Inside a robot's wrist, two parallel shafts 104 mm apart are joined by spur gears. The driving gear has module 2 and 58 teeth, 14 mm wide. Please design the driven one; 1,500 a year.

Measure inward from the shaft's outer end. The shaft is 15.01 mm thick, with a 5 × 14 key (DIN 6885) centred at 10 mm. The teeth of the other gear lie from 0 to 14 mm. At 21 mm come the shaft's bearing and, round it, a flanged sleeve. Four M5 cap screws on a 65 mm circle hold that sleeve; their heads are 8.5 mm across and reach out to 16 mm.

The gear goes on the shaft at the bench, before the sleeve is screwed in, so the screws have to get past it. The room round it has a radius of 51 mm and is oiled. Peak torque 22 Nm, top speed 5,330 rpm.

Centres of 104 mm at module 2 make 104 teeth for the pair, so this gear has 46 and is 96 mm across. That leaves 3 mm to the wall of its room.

The tooth load is small, 22 / 0.046 = 480 N, but the pitch line runs at 26 m/s. 16MnCr5, hobbed and case-hardened, resists the wear. Hardening warps the gear too much for this speed and for a press fit, so the teeth and the bore are ground afterwards.

The toothed disc is 14 mm wide, flush with the shaft's end, and clears the screw heads by 2 mm. A 24 mm hub runs on to 20.5 mm, so the key has its full length and 0.5 mm remains to the bearing.

Four 10 mm holes on the 65 mm circle let the M5 screws and their key through the gear. They leave 6 mm of metal below the tooth roots. The bore is 14.98 mm, a press fit of 0.03 mm on the shaft, with a keyway for the torque.

CAD program (CadQuery, mm):

```python
"""Lay pinion."""

import math
import cadquery as cq

TIGHT = 0.02
BACKLASH = 0.12
KEY = 5
KEYWAY = {5: 2.3, 6: 2.8}
END_PLAY = 0.5
SLEEVE_CIRCLE = 65
SLEEVE_END = 91
LAY_GEAR_AT = 112
LAY_HUB = LAY_GEAR_AT - SLEEVE_END - END_PLAY

module, teeth, width = 2, 46, 14
tip_d, hub_d, bore = 96, 24, 15 - TIGHT
edge = 0.5


def flank(module, teeth):
    """(radius, half the tooth's angle in radians) at three places up the involute, from the root."""
    pitch = module * teeth / 2
    base, root, tip = pitch * math.cos(math.radians(20)), pitch - 1.25 * module, pitch + 1.05 * module

    def involute(r):
        a = math.acos(base / r)
        return math.tan(a) - a

    return [
        (r, (math.pi * module / 2 - BACKLASH) / 2 / pitch + involute(pitch) - involute(r))
        for r in (root, (root + tip) / 2, tip)
    ]


def tooth_gap(module, teeth, width):
    """The gap between two teeth, about +X."""
    root, middle, tip = [
        (r * math.cos(math.pi / teeth - a), r * math.sin(math.pi / teeth - a))
        for r, a in flank(module, teeth)
    ]
    return (
        cq.Workplane("XY")
        .moveTo(*root)
        .threePointArc(middle, tip)
        .lineTo(tip[0] + module, 0)
        .lineTo(tip[0], -tip[1])
        .threePointArc((middle[0], -middle[1]), (root[0], -root[1]))
        .close()
        .extrude(width)
    )


def keyway_top(bore, wide=KEY):
    return bore / 2 + KEYWAY[wide]


# The turned blank, with its edges chamfered
blank = (
    cq.Workplane("XZ")
    .polyline([
        (bore / 2 + edge, 0),
        (tip_d / 2 - edge, 0),
        (tip_d / 2, edge),
        (tip_d / 2, width - edge),
        (tip_d / 2 - edge, width),
        (hub_d / 2, width),
        (hub_d / 2, LAY_HUB - edge),
        (hub_d / 2 - edge, LAY_HUB),
        (bore / 2 + edge, LAY_HUB),
        (bore / 2, LAY_HUB - edge),
        (bore / 2, edge),
    ])
    .close()
    .revolve(360, (0, 0, 0), (0, 1, 0))
)

# The teeth; a tooth stands on +X
gap = tooth_gap(module, teeth, width).val()
gaps = (
    cq.Workplane("XY")
    .polarArray(0, 180 / teeth, 360, teeth)
    .eachpoint(lambda loc: gap.moved(loc))
)

keyway = cq.Workplane("XY").box(keyway_top(bore), KEY, LAY_HUB, centered=(False, True, False))

holes = (
    cq.Workplane("XY")
    .polarArray(SLEEVE_CIRCLE / 2, 37.5, 360, 4)
    .circle(10 / 2)
    .extrude(width + 2)
)

result = blank.cut(gaps).cut(keyway).cut(holes)
```
